A drone's fuel tank is slung crosswise under its belly. Needed is the support between the two, measured from the belly's underside and the tank's middle.

- Belly: four M4 fixing points, 108 mm to either side and 30 mm fore and aft
- Tank: flat top 390 x 115 mm, 106 mm down, 4.5 kg full. Two 20 mm straps hold it, centred 75 mm either side, over rubber pads 30 x 80 x 2 mm.
- An electrical switch box, 84 mm wide, 70 long and 32 deep, hangs from the belly in the middle; cables run fore and aft beneath it
- The tank's filler caps limit the support to 120 mm either side
- Heavy landing: three times the weight
- Low mass counts; 100 a year

The box and its cables need a tunnel, which suggests a hat-shaped strip: flanges under the belly, two legs, and a floor on which the tank is strapped. It is cut from 1.5 mm 5052, which bends without cracking, and folded four times.

The legs stand 190 mm apart, outside both straps, and the flanges end 117 mm from the middle, clear of the caps. The floor's underside is 104 mm down, which leaves 2 mm for the pads. The strip is 85 mm wide, so the 80 mm pads lie fully on it.

In a heavy landing each strap pulls 66 N, 20 mm from its leg. That is 1.3 N m, or 41 MPa over the strip's full width.

Two 54 mm holes in the floor, between the straps, save 18 g. Beside them 31 mm of width remains, which sees about 114 MPa at most, under a yield of about 190. Four 4.5 mm holes in the flanges take the M4 fixings.

The model, in CadQuery:

```python
"""Fuel hanger."""

import cadquery as cq

CLEAR = {3: 3.4, 4: 4.5, 5: 5.5, 6: 6.6}
ARM_Z = 430
PLATE, FRAME_GAP = 2, 60
BELLY_Z = ARM_Z - FRAME_GAP / 2 - PLATE
WALL = 1.5
FLANGE_L = 22
FUEL_Y = -92
FUEL_Z = 160
FUEL = (390, 115, 132)
HANGER_SPAN = 190
HANGER_W = 85
PAD = (30, 80, 2)  # rubber pads keep the tank from sliding
FUEL_TOP = FUEL_Z + FUEL[2]


def both_sides(points):
    return [(side * x, y) for side in (1, -1) for x, y in points]


def closed(right_half):
    return right_half + [(-x, y) for x, y in reversed(right_half)]


PILLARS, HANGER_SCREWS = (both_sides([(HANGER_SPAN / 2 + FLANGE_L - 9, FUEL_Y + y)]) for y in (-30, 30))  # the belly's four fixing points: studs of pillars ahead, screws behind


def edges_at(points):
    return lambda e: any((e.Center() - cq.Vector(x, y, 0)).Length < 0.01 for x, y in points)


def make_fuel_hanger():
    """y up from the belly."""
    depth = BELLY_Z - FUEL_TOP - PAD[2] - WALL / 2
    end = HANGER_SPAN / 2 + FLANGE_L
    inside, outside = HANGER_SPAN / 2 - WALL / 2, HANGER_SPAN / 2 + WALL / 2
    floor, bottom = -depth + WALL / 2, -depth - WALL / 2

    upper = closed([(end, 0), (inside, 0), (inside, floor)])
    lower = closed([(end, -WALL), (outside, -WALL), (outside, bottom)])
    hanger = cq.Workplane("XY").polyline(upper + lower[::-1]).close().extrude(HANGER_W / 2, both=True)

    # bends with an inner radius of one and a half thicknesses
    inner_corners = both_sides([(outside, -WALL), (inside, floor)])
    outer_corners = both_sides([(inside, 0), (outside, bottom)])
    hanger = hanger.edges("|Z").filter(edges_at(inner_corners)).fillet(1.5 * WALL)
    hanger = hanger.edges("|Z").filter(edges_at(outer_corners)).fillet(2.5 * WALL)

    screw_holes = (
        cq.Workplane("XZ")
        .pushPoints([(x, FUEL_Y - y) for x, y in PILLARS + HANGER_SCREWS])
        .circle(CLEAR[4] / 2)
        .extrude(WALL)
    )
    floor_holes = (
        cq.Workplane("XZ", origin=(0, WALL - depth, 0))
        .pushPoints([(-31, 0), (31, 0)])
        .circle(54 / 2)
        .extrude(2 * WALL)
    )
    return hanger.cut(screw_holes).cut(floor_holes)


result = make_fuel_hanger()
```
